Four strong magnet blocks, each 30 × 40 × 10 mm, must be held in a pattern above a robot's floor and go in safely one at a time from below.

Datum: the floor's top face, at the unit's centre; x runs along the robot. Block centres are at x = ±24, y = ±27, their 40 mm sides along y. Poles alternate like a chequerboard, and the fitter must see which way each goes. The blocks' lower faces hang 1.7 mm below the datum, in floor pockets of 32 × 42 mm. A steel yoke lies on their upper faces, at +8.3. Behind the middle of each block it has an M6 thread for a jacking screw, which meets the block below and, as it is backed out, lets it up slowly onto its glue. Its M3 screws come down at x = 0, y = ±24, and two M3 studs rise from the floor at x = ±32, y = 0, through everything.

Gearboxes stand at y = ±50, and a circuit board starts 43 mm from the centre.

Over a weld the unit is drawn down with up to 800 N, which your part passes to the floor. One for each of 40 robots a year.

The frame must not short-circuit the poles, so it is aluminium, milled from 6061-T6 flat bar. It fills the height from floor to yoke, 8.3 mm, and so carries the pull itself: 800 N on about 2,600 mm² of floor contact is 0.3 MPa.

Each window leaves 0.15 mm round its block, enough to guide it squarely up to the yoke. The window can't slow the block, so each one goes in on its jacking screw, never by hand alone: it would snap onto the steel and crush a finger. Corners are drilled out at 4 mm, since a milling cutter can't leave the square corner a block needs. A 0.4 mm bevel underneath leads the block in. Two conical spots underneath mark the windows that take a north pole down.

The outer rim is 2 mm beyond the blocks, which gives 82 × 98 mm, clears the gearboxes by 1 mm, and rests 1 mm outside the floor's pockets. The bars between the windows, 17.7 and 13.7 mm wide, hold the yoke's two M3 threads and the 3.4 mm holes for the studs.

The part in CadQuery (millimetres):

```python
"""Magnet frame. Guides each block onto the yoke, and carries the yoke on the floor. A spot underneath marks each window that takes a north pole down."""

import cadquery as cq

CLEARANCE = {3: 3.4, 4: 4.5}
LEAD_IN = 0.4
FLOOR_T = 3
MAGNET_L, MAGNET_T, POLE_SPAN = 40, 10, (48, 54)
REAR_MAGNET_W = 30
FLOOR_SKIN = 1
MAGNET_FLOAT = 0.3
FRAME_RIM, FRAME_R, WINDOW_PLAY, RELIEF_D, RELIEF_INSET = 2, 2, 0.15, 4, 1.3
MARK_D, MARK_AT = 3, (16, 4)
YOKE_SCREW_SPAN = 48
UNIT_STUD_SPAN = 64
FRAME_T = FLOOR_SKIN + MAGNET_FLOAT + MAGNET_T - FLOOR_T


def grid(span):
    """The four corners of a rectangle about the origin."""
    return [(i * span[0] / 2, j * span[1] / 2) for i in (-1, 1) for j in (-1, 1)]


def round_block(width, play):
    """The sizes of a window or pocket that leaves that play on each side of a magnet."""
    return (width + 2 * play, MAGNET_L + 2 * play)


def frame_size(width):
    return tuple(span + size for span, size in zip(POLE_SPAN, round_block(width, FRAME_RIM)))


def reliefs(width):
    """The drilled corners of a magnet frame's windows."""
    return [(x + u, y + v) for x, y in POLES for u, v in grid(round_block(width, WINDOW_PLAY - RELIEF_INSET))]


POLES = grid(POLE_SPAN)
NORTH_MARKS = [(k * MARK_AT[0], k * MARK_AT[1]) for k in (-1, 1)]
UNIT_HOLES = [(e * UNIT_STUD_SPAN / 2, 0) for e in (-1, 1)]
YOKE_SCREWS = [(0, s * YOKE_SCREW_SPAN / 2) for s in (-1, 1)]
width = REAR_MAGNET_W

lead_ins = (
    cq.Workplane("XY")
    .pushPoints(POLES)
    .rect(*round_block(width, WINDOW_PLAY + LEAD_IN))
    .extrude(LEAD_IN, taper=45)
)
mark = cq.Solid.makeCone(MARK_D / 2, 0, MARK_D / 2)
marks = cq.Workplane("XY").pushPoints(NORTH_MARKS).eachpoint(lambda loc: mark.moved(loc))

frame = (
    cq.Workplane("XY")
    .rect(*frame_size(width))
    .extrude(FRAME_T)
    .edges("|Z")
    .fillet(FRAME_R)
    .faces(">Z")
    .workplane(origin=(0, 0, 0))
    .pushPoints(POLES)
    .rect(*round_block(width, WINDOW_PLAY))
    .cutThruAll()
    .pushPoints(reliefs(width))
    .circle(RELIEF_D / 2)
    .cutThruAll()
    .cut(lead_ins)
    .cut(marks)
    .pushPoints(YOKE_SCREWS)
    .hole(3)
    .pushPoints(UNIT_HOLES)
    .hole(CLEARANCE[3])
)

result = frame
```
